Needed: the column between a small robot's waist and its shoulder, 2,500 a year.

Datum: shoulder axis at the arm's middle; x right, z up, front −y.
- Below, at z −106: a Ø204 ring. Inside it a hub, Ø122 at that level and Ø93 at its top, rises to z −94, and its screw heads to z −89. M5 screws come up at (±21, −93); M5 threads wait at (±14, 92); 4 mm dowels at (0, −94) and (0, 93).
- From the right: a shoulder drive with a Ø110 flange, clamped against a shoulder at x 37 by twelve M4 screws on Ø102. Its 60 mm square motor reaches 114 mm further left.
- On the left: a 95 × 120 × 13 bearing, inner ring from x −55 to −68.
- Two Ø10 × 40 stop pins at y ±38.1, z −63.4, ending at x −52.5. Each may take 2.3 kN.
- Arm cheeks turn at x ±54, 110° each way from upright; the left one has a zero mark at its front edge, at z 0. Between them other arm parts pass at radius 66; of these, the stop pads, at x −54 to −46, come down to the pins.
- Two 10 mm cable bundles rise inside and leave on the left. A bracket at x −68 holds them, on M3 screws at y ±30, z −20.5.
- Peak shoulder torque 167 Nm.

A motor, a bearing and two cable bundles share this column, so it has to be hollow in two directions. Gravity die casting in A356 round a sand core gives that shape, and the yearly number repays the die.

The Ø128 barrel leaves 9 mm round the Ø110 drive seat. Behind the seat, 10 mm of metal takes the M4 threads. On the left a stub carries the bearing; its Ø87 bore lets the motor's end and the cables through and leaves a 4 mm wall.

The neck is 82 × 122 mm with 5 mm walls. At 167 Nm it bends at only about 3 MPa, so strength doesn't set its walls. At the sole the same torque is 167 / 0.185 = 0.9 kN on each pair of M5 screws.

The stop pins sit 32 mm deep, in bosses that 5 mm webs tie to the neck.

The model, in CadQuery:

```python
"""Swing housing."""

import math
import cadquery as cq


class Flat:
    def __init__(self, way, level, size, inner=0, rise=4):  # size: a diameter
        self.way, self.level, self.size, self.inner, self.rise = way, level, size, inner, rise


class Seat:
    def __init__(self, way, level, d, depth, inner, lead=0.5):  # inner: the opening in its floor
        self.way, self.level, self.d, self.depth, self.inner, self.lead = way, level, d, depth, inner, lead


class Stub:
    def __init__(self, way, level, d, length, clear, lead=0.5):  # clear: the diameter that is cut free round it
        self.way, self.level, self.d, self.length, self.clear, self.lead = way, level, d, length, clear, lead


class Holes:
    def __init__(self, way, level, points, d, depth, kind="drill", through=True, sink=None):  # sink: a counterbore's diameter and depth
        self.way, self.level, self.points, self.d, self.depth = way, level, points, d, depth
        self.kind, self.through, self.sink = kind, through, sink


class Mark:
    """A V groove that runs out over an edge; two of them meet when an axis stands at its zero."""

    def __init__(self, way, level, start, end):
        self.way, self.level, self.start, self.end = way, level, start, end


def polar(r, angle, at=(0, 0)):
    return at[0] + r * math.cos(math.radians(angle)), at[1] + r * math.sin(math.radians(angle))


def circle_of(d, count, start=0, at=(0, 0)):
    return tuple(polar(d / 2, start + 360 * k / count, at) for k in range(count))


def both_u(*points):
    return tuple((s * u, v) for u, v in points for s in (-1, 1))


def sign(way):
    return -1 if way[0] == "-" else 1


def spot(way, level, at=(0, 0)):
    u, v = at
    return {"X": (level, u, v), "Y": (u, level, v), "Z": (u, v, level)}[way[-1]]


def toward(way):
    return spot(way, sign(way))


def across(way, level):
    """The workplane square to an axis."""
    return cq.Workplane({"X": "YZ", "Y": "XZ", "Z": "XY"}[way[-1]], origin=spot(way, level))


def facing(way, level, at=(0, 0)):
    """A place on a face, with its z pointing out of that face."""
    return cq.Location(cq.Plane(spot(way, level, at), across(way, 0).plane.xDir, toward(way)))


STOCK = 1.5
DRAFT = 1.5
WALL = 5
PITCH = {2.5: 0.45, 3: 0.5, 4: 0.7, 5: 0.8, 6: 1.0, 10: 1.0}
CLEAR = {2.5: 2.9, 3: 3.4, 4: 4.5, 5: 5.5, 6: 6.6}
DOWEL_DEPTH = 5.5
DOWEL_SLIP = 4.03  # stock reamer, for the piece that slides on to the dowels
BEARING_PRESS = 0.02
MARK_DEPTH = 0.8
GEAR_25_OD = 110
GEAR_25_HOLES = circle_of(102, 12, 15)
BEARING_6819_BORE, BEARING_6819_WIDTH = 95, 13
TIE_PITCH = 60
STOP_PIN_LENGTH = 40
STOP_PIN_PRESS = 9.98
STOP_PAD_HEIGHT = 8
COLLAR_D = 204
COLLAR_SEAM = -106
DOME_TOP, DOME_FALL, RIDGE_HEIGHT, RIDGE_TOP, RIDGE_FOOT = -79, 20, 8, 21, 35
NECK_WIDTH, NECK_DEPTH, NECK_CORNER, BARREL_D, BARREL_END = 82, 122, 12, 128, 53
ARM_INSIDE = 54
STUB_ROOT = ARM_INSIDE + 1
MOTOR_FLANGE = 12
SHOULDER_SEAT = 49
SHOULDER_STOP_R = 74
SHOULDER_PIN_ANGLE = -59
PLATE_FRONT_HOLES = both_u((21, -93))
PLATE_REAR_HOLES = both_u((14, 92))
PLATE_DOWELS = ((0, -94), (0, 93))
SWING_SOLE = Flat("-Z", COLLAR_SEAM, 216, inner=160)
SWING_RIGHT = Flat("+X", BARREL_END, 140, inner=100)
SWING_SEAT = Seat("+X", BARREL_END, GEAR_25_OD, BARREL_END - SHOULDER_SEAT + MOTOR_FLANGE, inner=88)
SWING_END = Flat("-X", -STUB_ROOT - BEARING_6819_WIDTH, 110, inner=56)
SWING_STUB = Stub("-X", SWING_END.level, BEARING_6819_BORE + BEARING_PRESS, BEARING_6819_WIDTH, 132)
SWING_LEFT = Stub("-X", -STUB_ROOT, BEARING_6819_BORE + 6, STUB_ROOT - BARREL_END, 136, 0)
SWING_MARK = Mark("-X", -BARREL_END, (6 - BARREL_D / 2, 0), (-2 - BARREL_D / 2, 0))
SWING_GEAR_HOLES = Holes("+X", SHOULDER_SEAT - MOTOR_FLANGE, GEAR_25_HOLES, 4, 10, "tap")
SWING_FRONT_HOLES = Holes("-Z", COLLAR_SEAM, PLATE_FRONT_HOLES, 5, 9.5, "tap", False)
SWING_REAR_HOLES = Holes("+Z", COLLAR_SEAM + 24, PLATE_REAR_HOLES, CLEAR[5], 24, sink=(10, 14))
SWING_DOWELS = Holes("-Z", COLLAR_SEAM, PLATE_DOWELS, DOWEL_SLIP, DOWEL_DEPTH, "ream", False)
SWING_STOP_HOLES = Holes("-X", -44.5, both_u(polar(SHOULDER_STOP_R, SHOULDER_PIN_ANGLE)), STOP_PIN_PRESS, STOP_PIN_LENGTH - STOP_PAD_HEIGHT, "ream")
SWING_TIE_HOLES = Holes("-X", SWING_END.level, both_u((TIE_PITCH / 2, -20.5)), 3, 8, "tap", False)


def rod(way, d, start, end):
    """A cylinder along an axis from one level to another."""
    return across(way, start).circle(d / 2).extrude(end - start)


def turned(profile):
    """A solid of revolution about z from (radius, z) corners."""
    return cq.Workplane("XZ").polyline(list(dict.fromkeys(profile))).close().revolve(360, (0, 0, 0), (0, 1, 0)).val()


def drill_size(holes):
    return {"tap": holes.d - PITCH.get(holes.d, 0), "ream": round(holes.d - 0.2, 1)}.get(holes.kind, holes.d)


def full_depth(holes):
    """How deep a hole has its full size: a through hole runs out past the wall."""
    return holes.depth + holes.through * (2 * PITCH[holes.d] if holes.kind == "tap" else 0.5)


def drill_depth(holes):
    return full_depth(holes) + {"tap": 1.5 * PITCH.get(holes.d, 0) + 0.1, "ream": 0.7}.get(holes.kind, 0)


def hole_shape(holes):
    r, core, full, deep = holes.d / 2, drill_size(holes) / 2, full_depth(holes), drill_depth(holes)
    mouth = [(r + 0.3, 0), (r, -0.3)] if holes.kind == "ream" else [(r, 0)]
    if holes.sink:
        mouth = [(holes.sink[0] / 2, 0), (holes.sink[0] / 2, -holes.sink[1]), (r, -holes.sink[1])]
    return turned([(0, 0), *mouth, (r, -full), (core, -full), (core, -deep), (0, -deep - core * math.tan(math.radians(20)))])


def machine(body, *features):
    """Cuts faces, seats, stubs, marks and holes into a body."""
    for f in features:
        s = sign(f.way)
        if isinstance(f, Flat):
            tool = across(f.way, f.level).circle(f.size / 2).circle(f.inner / 2).extrude(s * f.rise)
        elif isinstance(f, Seat):
            r = f.d / 2
            tool = turned([(0, 0), (r + f.lead, 0), (r, -f.lead), (r, -f.depth), (0, -f.depth)]).moved(facing(f.way, f.level))
        elif isinstance(f, Stub):
            r = f.d / 2
            tool = turned([(r - f.lead, 0), (f.clear / 2, 0), (f.clear / 2, -f.length), (r, -f.length), (r, -f.lead)]).moved(facing(f.way, f.level))
        elif isinstance(f, Mark):
            width = 2 * MARK_DEPTH + 1
            tool = (
                across(f.way, f.level + s * 0.5)
                .center((f.start[0] + f.end[0]) / 2, (f.start[1] + f.end[1]) / 2)
                .slot2D(math.dist(f.start, f.end) + width, width)
                .extrude(-s * (0.5 + MARK_DEPTH - 0.05), taper=45)
            )
        else:
            shape = hole_shape(f)
            tool = cq.Compound.makeCompound([shape.moved(facing(f.way, f.level, p)) for p in f.points])
        body = body.cut(tool)
    return body


def dome_section(y):
    """The collar's crown with its fore-and-aft ridge, across the robot at y."""
    reach = COLLAR_D / 2 + 3
    crown = []
    for x in range(-int(reach), int(reach) + 1, 7):
        t = min(max((RIDGE_FOOT - abs(x)) / (RIDGE_FOOT - RIDGE_TOP), 0), 1)
        crown.append((x, DOME_TOP - DOME_FALL * (x * x + y * y) / (COLLAR_D / 2) ** 2 + RIDGE_HEIGHT * t))
    return (
        across("Y", y)
        .spline(crown, parameters=list(range(len(crown))))
        .lineTo(reach, crown[0][1] - 40)
        .lineTo(-reach, crown[0][1] - 40)
        .close()
        .val()
    )


def neck(inset):
    w, d = NECK_WIDTH / 2 - inset, NECK_DEPTH / 2 - inset
    return (
        across("Z", COLLAR_SEAM)
        .moveTo(w - 3, -d)
        .threePointArc((w, 0), (w - 3, d))
        .lineTo(3 - w, d)
        .threePointArc((-w, 0), (3 - w, -d))
        .close()
        .extrude(-COLLAR_SEAM)
        .edges("|Z")
        .fillet(NECK_CORNER - inset)
    )


def swing_housing_skin():
    dome = cq.Solid.makeLoft([dome_section(y) for y in (-COLLAR_D / 2 - 3, 0, COLLAR_D / 2 + 3)])
    skin = cq.Workplane(obj=dome).intersect(rod("Z", COLLAR_D, COLLAR_SEAM - STOCK, 0))
    skin = skin.faces(">Z").edges().fillet(5)

    # neck, blended into the crown
    skin = skin.union(neck(0))
    skin = skin.edges(cq.selectors.BoxSelector((-50, -70, -100), (50, 70, -70), boundingbox=True)).fillet(6)

    # barrel, blended into the neck
    barrel = (
        across("X", -BARREL_END - STOCK)
        .transformed(rotate=(0, 0, 90))
        .circle(BARREL_D / 2)
        .extrude(2 * (BARREL_END + STOCK))
    )
    skin = skin.union(barrel)
    skin = skin.edges(cq.selectors.BoxSelector((-50, -70, -68), (50, 70, -10), boundingbox=True)).fillet(6)
    skin = skin.union(rod("X", SWING_LEFT.d + 2, -BARREL_END, SWING_END.level - STOCK))

    y, z = SWING_STOP_HOLES.points[1]
    # rib for the shoulder's stop pins
    rib = (
        cq.Workplane("XZ")
        .center(SWING_STOP_HOLES.level + 9.2, z)
        .rect(20, 20)
        .extrude(y + 10, both=True, taper=DRAFT)
        .intersect(across("X", 0).center(0, z).rect(2 * y + 18, 21).extrude(-BARREL_END).edges("|X").fillet(10))
    )
    # web from the rib to the barrel
    web = (
        cq.Workplane("XZ")
        .center(SWING_STOP_HOLES.level + 4, z + 12)
        .rect(8, 24)
        .extrude(y + 4, both=True, taper=DRAFT)
    )
    return skin.union(rib).union(web)


def swing_housing_room():
    collar = turned([(0, COLLAR_SEAM - STOCK), (85, COLLAR_SEAM - STOCK), (84, COLLAR_SEAM + 8), (62, COLLAR_SEAM + 15), (40, COLLAR_SEAM + 19), (0, COLLAR_SEAM + 19)])
    room = (
        cq.Workplane(obj=collar)
        .union(neck(WALL))
        .union(rod("X", BARREL_D - 2 * WALL - 2, WALL - BARREL_END, SWING_GEAR_HOLES.level))
        .cut(rod("X", BARREL_D - 4, SWING_GEAR_HOLES.level - SWING_GEAR_HOLES.depth, BARREL_END))  # the gear's seat
        .union(rod("X", SWING_SEAT.inner + 4, 0, BARREL_END))
        .union(rod("X", SWING_SEAT.d - 2 * STOCK, SWING_GEAR_HOLES.level + STOCK, BARREL_END + STOCK))
        .union(rod("X", BEARING_6819_BORE - 8, 0, SWING_END.level - STOCK))
    )
    ties = (
        across("X", -STUB_ROOT)
        .pushPoints(both_u((TIE_PITCH / 2 + 5.5, SWING_TIE_HOLES.points[0][1])))
        .rect(20, 9)
        .extrude(SWING_END.level - STOCK + STUB_ROOT)
        .edges("|X")
        .fillet(4)
    )
    y, z = SWING_STOP_HOLES.points[1]
    length = SWING_STOP_HOLES.level + SWING_STOP_HOLES.depth + NECK_WIDTH / 2
    bosses = across("X", -NECK_WIDTH / 2).pushPoints(SWING_STOP_HOLES.points).circle(19 / 2).extrude(length)
    # tie the stop pins' bosses to the neck's walls
    webs = (
        across("X", -NECK_WIDTH / 2)
        .pushPoints(both_u(((NECK_DEPTH / 2 + y) / 2, z)))
        .rect(NECK_DEPTH / 2 - y, WALL)
        .extrude(length)
    )
    return room.cut(ties).cut(bosses).cut(webs)


part = swing_housing_skin().cut(swing_housing_room())
part = machine(part, SWING_SOLE, SWING_FRONT_HOLES, SWING_REAR_HOLES, SWING_DOWELS)
part = machine(part, SWING_RIGHT, SWING_SEAT, SWING_GEAR_HOLES)
part = machine(part, SWING_END, SWING_STUB, SWING_LEFT, SWING_STOP_HOLES, SWING_TIE_HOLES, SWING_MARK)

result = part
```
